In a scissor lift, each pivot of an outer arm needs a seat for its two bushes. This is that seat, and 1200 are needed a year.

- The arm is a steel tube, 40 mm wide along the pin and 60 mm high. The seat passes through both walls and is fixed to both from outside.
- Two bushes of 34 mm outside diameter are pressed in from the ends. They reach 24 and 14 mm deep, and need a space for grease between them.
- Their flanges, 42 mm across and 2 mm thick, must bear on the seat's end faces right out to their edge.
- The pin's head and the neighbouring part are 51 mm apart; flanges and some end play go in there too.
- The pivot carries up to 26 kN. Its 30 mm pin is held at one end only, and the moment from that raises the pressure at the longer bush's edge to 70 MPa.
- Three pivots on each arm must line up with those of the opposite arm.

The flanges set the outside. They are 42 mm wide, so a 45 mm boss with 0.5 mm chamfers leaves a 44 mm face and supports them out to the edge. In the 60 mm arm a hole of that size still leaves 7.5 mm above and below.

The finished length is 46 mm: the arm's 40 plus 3 at each side, where a 3 mm weld fillet sits. With both flanges that makes 50 mm and leaves 1 mm of end play. Inside, the bushes take 38 mm and leave 8 mm between them for grease.

I bore the boss from S355 tube, which saves drilling out solid bar 1200 times a year and welds well to the arm. The finished wall is 5.5 mm, and 26 kN over the bushes' seats is 26 000 / (34 × 38) = 20 MPa on average. The moment raises it most at the longer bush's edge: 70 MPa on the 30 mm pin is 70 × 30 / 34 = 62 MPa on the seat, still far below the steel's yield of 355 MPa. Welding pulls the frame, so the faces and the 34 mm bore are finished in line afterwards. A seat welded in at its finished size would leave nothing to cut. The program therefore draws it as it goes into the arm, with a 32 mm bore and 48 mm long, 1 mm over on each face and all round the bore; the chamfers are cut last.

CAD program (CadQuery, mm):

```python
"""Bush boss, as it is welded into the arm."""

import cadquery as cq

OUTER_TUBE = (40, 60, 3, 6)
TO_CUT = 1  # on each face and all round the bore, finished in line after welding; the 0.5 chamfers are cut last
BUSH_BOSS_D = 45
BOSS_PROUD = 3
PIVOT_BUSH = (34, 42, 2)
BUSH_BOSS_L = OUTER_TUBE[0] + 2 * BOSS_PROUD
outside = BUSH_BOSS_D
bore = PIVOT_BUSH[0] - 2 * TO_CUT
length = BUSH_BOSS_L + 2 * TO_CUT

result = cq.Workplane("XY").circle(outside / 2).circle(bore / 2).extrude(length)
```
